This housing hangs on the end of a palletizing arm in a dusty hall, holds the drive that turns the tool, and is kept level by a rod; 300 are needed a year. From the pivot axis at mid-width (x forward, y left, z up), it straddles an arm tip 140 wide and 66 in radius on two taper roller bearings 50 × 80 × 20 at y ±96 to ±116, with 60 × 72 × 8 seals inboard and caps on four M6 at 98 PCD; the drive's 178 spigot enters from below at x 260, its flange meets z −140 on eight M10 at 210 PCD, and its 130 mm square motor rises above; a 40 mm rod pin stands in a face at x 295, z 235, y −180, and a mast on two M8 at x 392, y ±22, z −114. The drive carries 250 kg, and the rod, centred at y −210, works through a range of 20 kN.

Two walls, a ring for the drive and bosses for two bearings and a pin make one ductile iron casting; a block core forms the gap between the walls. They stand 152 apart, which leaves 6 mm each side of the arm's tip and 11 beside the motor.

The rod sets the right wall. It acts 112 mm outside the wall's middle, so its 20 kN range bends and twists the wall by 2.2 kN m. That wall is 44 thick and the left one 28; for the same width, the section modulus is (44/28)² = 2.5 times as large. The right wall alone rises to the rod pin, while the left stays low.

The ring is 252 across, which leaves 37 mm round the spigot for the M10 threads. The walls' edges have 1.5° draft. The mould parts at mid-width, so the block that carries the mast has the same draft, 2 mm over the 76 of each half; with straight sides it would tear the sand. The draft leaves a ridge at the parting, on which the mast would rock, so the block's face has 4 mm of stock as well and is milled flat at x 392. The ring's underside has 3.3 mm of draft over the 126 of each half, on top of its 4 mm of stock; both are milled off at z −140.

The bearing seats are bored from both sides in one clamping, which keeps them in line. Each is then honed from its own side, since the 72 bores between them let no 80 hone through, and is 0.02 tight on the outer ring.

The model, in FreeCAD:

```python
"""Wrist housing."""

import math
import FreeCAD as App
import Part
from FreeCAD import Vector

TOOL_X = 260
FRONT_PIN = (295, 235)  # x and z of the levelling rod's pin, from the pivot axis
WRIST_PIN_Y = -180
DRAFT, STOCK, LEAD = 1.5, 4, 1
TIGHT = 0.02
POINT = 118
PITCH = {6: 1, 8: 1.25, 10: 1.5}
TOOLING = 9  # holes by which a casting is screwed to its fixture
BOSS_R = 62
BOSS_HALF = 126
EAR_IN = 76
EAR_WALL = 104
POT_R = 126
POT_Z = -140
POT_TOP = -92
MAST_X = 392
WRIST_WALLS = {1: EAR_WALL, -1: 120}  # their outer faces; the right one is thicker, since the levelling rod bends and twists it
SMALL_RIM = 172
LIGHT_SHANK, LIGHT_DEPTH = 40, 56
LOCK_Z = 14
PIVOT_BEARING = (50, 80, 20)
PIVOT_CAP_D = 116


def pos(x, y, z):
    return App.Placement(Vector(x, y, z), App.Rotation())


def rot(axis, angle):
    return App.Placement(Vector(0, 0, 0), App.Rotation(axis, angle))


LEFT = rot(Vector(1, 0, 0), -90)
RIGHT = rot(Vector(1, 0, 0), 90)
BELOW = rot(Vector(1, 0, 0), 180)
AHEAD = rot(Vector(0, 1, 0), 90)
SIDES = {1: LEFT, -1: RIGHT}


def polar(r, angle):
    return r * math.cos(math.radians(angle)), r * math.sin(math.radians(angle))


def circle_of(count, pcd, start=0):
    return [polar(pcd / 2, start + 360 * k / count) for k in range(count)]


def taken(height):
    """What the draft takes from each edge over a height."""
    return abs(height) * math.tan(math.radians(DRAFT))


def belt(wheels, y, inset=0):
    """The outline laid anticlockwise round circles (x, z, r) of the side view; a negative r is a hollow."""
    wheels = [(x, z, r - inset) for x, z, r in wheels]
    following = wheels[1:] + wheels[:1]
    angles = [math.atan2(z1 - z0, x1 - x0) - math.acos((r0 - r1) / math.hypot(x1 - x0, z1 - z0))
              for (x0, z0, r0), (x1, z1, r1) in zip(wheels, following)]

    def point(wheel, angle):
        x, z, r = wheel
        return Vector(x + r * math.cos(angle), y, z + r * math.sin(angle))

    edges = []
    for k, wheel in enumerate(wheels):
        start, end = angles[k - 1], angles[k]
        turn = (end - start) % (2 * math.pi)
        if wheel[2] < 0:
            turn -= 2 * math.pi
        edges.append(Part.Arc(point(wheel, start), point(wheel, start + turn / 2), point(wheel, end)).toShape())
        edges.append(Part.LineSegment(point(wheel, end), point(following[k], end)).toShape())
    return Part.Wire(edges)


def panel(x0, x1, z0, z1, half):
    """A plate with draft from y = 0 to both sides."""
    sections = []
    for y in (-half, 0, half):
        t = taken(y)
        sections.append(Part.makePolygon([Vector(x0 + t, y, z0 + t), Vector(x1 - t, y, z0 + t),
                                          Vector(x1 - t, y, z1 - t), Vector(x0 + t, y, z1 - t),
                                          Vector(x0 + t, y, z0 + t)]))
    return Part.makeLoft(sections, True, True)


def slab(wheels, parting, y, edge):
    """A side view (x, z), drawn with draft from the parting to y, its far edge rounded."""
    body = Part.makeLoft([belt(wheels, parting), belt(wheels, y, taken(y - parting))], True, True)
    return body.makeFillet(edge, [e for e in body.Edges if abs(e.CenterOfMass.y - y) < 1e-4])


def boss(d, parting, y, x=0, z=0):
    """A round boss with draft from the parting to y."""
    height = abs(y - parting)
    return Part.makeCone(d / 2, d / 2 - taken(height), height, Vector(x, parting, z), Vector(0, y - parting, 0))


def revolved(profile):
    """Points (diameter, z) turned about the z axis."""
    points = [Vector(d / 2, 0, z) for d, z in profile]
    face = Part.Face(Part.makePolygon(points + points[:1]))
    return face.revolve(Vector(0, 0, 0), Vector(0, 0, 1), 360)


def drill(face, spots, d, depth, through=True, lead=0):
    """Like holes in one face, whose z points out of the metal. A blind hole is tapped, and its depth is its thread's."""
    profile = [(0, 6), (d + 2 * lead, 6)]
    if lead:
        profile += [(d + 2 * lead, 0), (d, -lead)]
    if through:
        profile += [(d, -depth - 1), (0, -depth - 1)]
    else:
        core = round(d - PITCH[d] + 0.01, 1)
        drilled = depth + 3 * PITCH[d]
        tip = drilled + core / 2 / math.tan(math.radians(POINT / 2))
        profile += [(d, -depth), (core, -depth), (core, -drilled), (0, -tip)]
    cutter = revolved(profile)
    return [cutter.transformed((face * pos(x, y, 0)).toMatrix()) for x, y in spots]


def bore(face, spot, steps=()):
    """A faced boss with a stepped bore (diameter, depth) and a lead-in; z points out of the metal."""
    profile, top = [(0, 2 * STOCK), (spot, 2 * STOCK), (spot, 0)], 0
    for d, depth in steps:
        profile += [(d, -top), (d, -depth)] if top else [(d + 2 * LEAD, 0), (d, -LEAD), (d, -depth)]
        top = depth
    return revolved(profile + [(0, -top)]).transformed(face.toMatrix())


def pin_holes(face, length, r, angle):
    """A pin's bore, and the thread for its set screw, which enters the boss at that radius and angle."""
    lock = face * pos(0, 0, LOCK_Z - LIGHT_DEPTH) * rot(Vector(0, 0, 1), angle) * pos(r, 0, 0) * AHEAD
    return drill(face, [(0, 0)], LIGHT_SHANK, length, lead=LEAD) + drill(lock, [(0, 0)], 10, r - LIGHT_SHANK / 2 + 2)


EAR_FACES = {side: pos(0, side * BOSS_HALF, 0) * way for side, way in SIDES.items()}
WRIST_PIN_FACE = pos(FRONT_PIN[0], WRIST_PIN_Y, FRONT_PIN[1]) * RIGHT
POT_FACE = pos(TOOL_X, 0, POT_Z) * BELOW
POT_SPOTS = circle_of(8, 210, 22.5)
MAST_FACE, MAST_SPOTS = pos(MAST_X, 0, POT_Z + 26) * AHEAD * rot(Vector(0, 0, 1), 90), [(-22, 0), (22, 0)]


def wrist_wall(side):
    if side > 0:
        return [(0, 0, BOSS_R), (165, POT_Z + 25, 18), (320, POT_Z + 25, 18), (320, POT_TOP - 6, 18), (250, 20, -80)]
    return [(0, 0, BOSS_R), (165, POT_Z + 25, 18), (320, POT_Z + 25, 18), (*FRONT_PIN, 46), (90, 175, -110)]


def wrist_outside():
    ring = revolved([(0, POT_Z - STOCK), (2 * POT_R, POT_Z - STOCK), (2 * POT_R, POT_TOP - 8), (2 * POT_R - 16, POT_TOP), (0, POT_TOP)])
    ring.translate(Vector(TOOL_X, 0, 0))
    parts = [panel(2 * TOOL_X - MAST_X, MAST_X + STOCK + 2, POT_Z + 4, POT_TOP - 2, EAR_IN)]  # carries the mast; its draft takes 2 from each edge
    for side in SIDES:
        parts.append(slab(wrist_wall(side), side * EAR_IN, side * WRIST_WALLS[side], 8))
        parts.append(boss(2 * BOSS_R + 4, side * EAR_IN, side * (BOSS_HALF + STOCK)))
    parts.append(boss(84, -EAR_IN, WRIST_PIN_Y - STOCK, *FRONT_PIN))
    return ring.multiFuse(parts).removeSplitter()


seats = [
    bore(WRIST_PIN_FACE, 96),
    bore(POT_FACE, 2 * POT_R + 16, [(SMALL_RIM + 6, POT_TOP - POT_Z + 2)]),
    bore(MAST_FACE, 2 * EAR_IN + 16),
]
holes = drill(POT_FACE, POT_SPOTS, 10, 21, through=False)
holes += drill(MAST_FACE, MAST_SPOTS, 8, 18, through=False)
holes += pin_holes(WRIST_PIN_FACE, -WRIST_PIN_Y - EAR_IN, 41, 90)
for side, way in SIDES.items():
    # For a taper roller bearing that goes in from outside, behind a cap or a seal.
    seats.append(bore(EAR_FACES[side], 2 * BOSS_R + 8, [(PIVOT_BEARING[1] - TIGHT, PIVOT_BEARING[2] + 10), (72, BOSS_HALF - EAR_IN + 1)]))
    holes += drill(EAR_FACES[side], circle_of(4, PIVOT_CAP_D - 18, 45), 6, 13, through=False)
    spots = [(90, side * 10), (110, side * 65), (180, side * 55)]
    if side < 0:
        spots += [(250, 150), (305, 20)]
    holes += drill(pos(0, side * WRIST_WALLS[side], 0) * way, spots, TOOLING, WRIST_WALLS[side] - EAR_IN)

housing = wrist_outside()
for cutter in seats + holes:
    housing = housing.cut(cutter)

result = housing.removeSplitter()
Part.show(result)
```
